On top of a drone stands a short mast with the compass. This foot fixes the mast to the frame's top plate; please keep the compass square to the frame without any adjusting.

The plate is 2 mm thick. It has four 2.9 mm holes on a 17 mm circle round the centre, at 45°, 135°, 210° and 330° from the right, anticlockwise seen from above. Right is always that of someone who stands in front of the craft and looks at its nose. M2.5 x 5 screws come up through them. A 32 mm circle is free round the centre.

The mast is a 4 mm aluminium rod whose lower end sits 6 mm above the plate. It has a flat, 0.5 mm deep and 4 mm long, facing right, with its middle 3.5 mm above the rod's end.

Someone may knock the compass with 30 N, 70 mm above the plate. Steel near the compass should be kept small. 3,000 a year.

A round flange with a boss is a lathe job, so I turn the foot from 6061-T6, which doesn't disturb a compass, and then drill and tap it.

The knock makes 30 × 70 = 2,100 N mm at the plate. A 24 mm flange spreads it, and the hardest-pulled screw sees about 60 N. The flange is 4 mm thick, so 3 mm of each screw is in thread and its tip stays inside.

The boss is 9 mm across and 14 mm high. Its 4.1 mm socket is 8 mm deep, twice the rod's diameter, and ends 6 mm above the plate, where the rod stands.

One M2.5 hole at 9.5 mm height faces right and takes a set screw that bears on the flat. This squares the rod to the foot. The uneven screw angles square the foot to the plate, as it fits only one way. A small cone strengthens the boss where it meets the flange.

CAD program (build123d, mm):

```python
"""Mast foot."""

import math
from build123d import *

MAST_D, MAST_SOCKET = 4, 8
MAST_FLAT_Z = 3.5
MAST_FOOT_D, MAST_FOOT_T, MAST_FOOT_H, MAST_PCD = 24, 4, 14, 17
MAST_BOSS_D = 9


def polar(radius, angle, centre=(0, 0)):
    return centre[0] + radius * math.cos(math.radians(angle)), centre[1] + radius * math.sin(math.radians(angle))


def outline(points, plane=Plane.XY):
    """A polygon whose corners (x, y) or (x, y, radius) are rounded."""
    area = sum(a[0] * b[1] - a[1] * b[0] for a, b in zip(points, points[1:] + points[:1]))
    with BuildSketch(plane) as shape:
        Polygon(*[p[:2] for p in (points if area > 0 else points[::-1])], align=None)
        for x, y, radius in (p for p in points if len(p) == 3 and p[2]):
            fillet(shape.vertices().sort_by_distance((x, y, 0))[0], radius)
    return shape.sketch


def half_section(points):
    """The half section (radius, z) of a round piece."""
    return outline(points, Plane.XZ)


def disc(diameter, places, plane=Plane.XY):
    with BuildSketch(plane) as shape:
        with Locations(*places):
            Circle(diameter / 2)
    return shape.sketch


MAST_HOLES = [polar(MAST_PCD / 2, angle) for angle in (45, 135, 210, 330)]  # uneven, so that the foot fits one way only
MAST_BORE = MAST_D + 0.1


def mast_fitting_outside(diameter, flange, height):
    """Half section of a flange with a socket for the mast, from the socket's mouth to the flange's face."""
    boss = MAST_BOSS_D / 2
    return [(boss - 0.4, height), (boss, height - 0.4), (boss, flange + 1.5), (boss + 1.5, flange), (diameter / 2 - 0.4, flange), (diameter / 2, flange - 0.4), (diameter / 2, 0)]


def mast_fitting(diameter, flange, height):
    socket = [(0, 0), (0, height - MAST_SOCKET), (MAST_BORE / 2, height - MAST_SOCKET), (MAST_BORE / 2, height - 0.3), (MAST_BORE / 2 + 0.3, height)]
    with BuildPart() as fitting:
        revolve(half_section(mast_fitting_outside(diameter, flange, height) + socket), Axis.Z)
        extrude(disc(2.5, [(0, height - MAST_SOCKET + MAST_FLAT_Z)], Plane.YZ), MAST_BOSS_D, mode=Mode.SUBTRACT)  # M2.5
    return fitting.part


with BuildPart() as foot:
    add(mast_fitting(MAST_FOOT_D, MAST_FOOT_T, MAST_FOOT_H))
    extrude(disc(2.5, MAST_HOLES), MAST_FOOT_T, mode=Mode.SUBTRACT)  # M2.5

result = foot.part
```
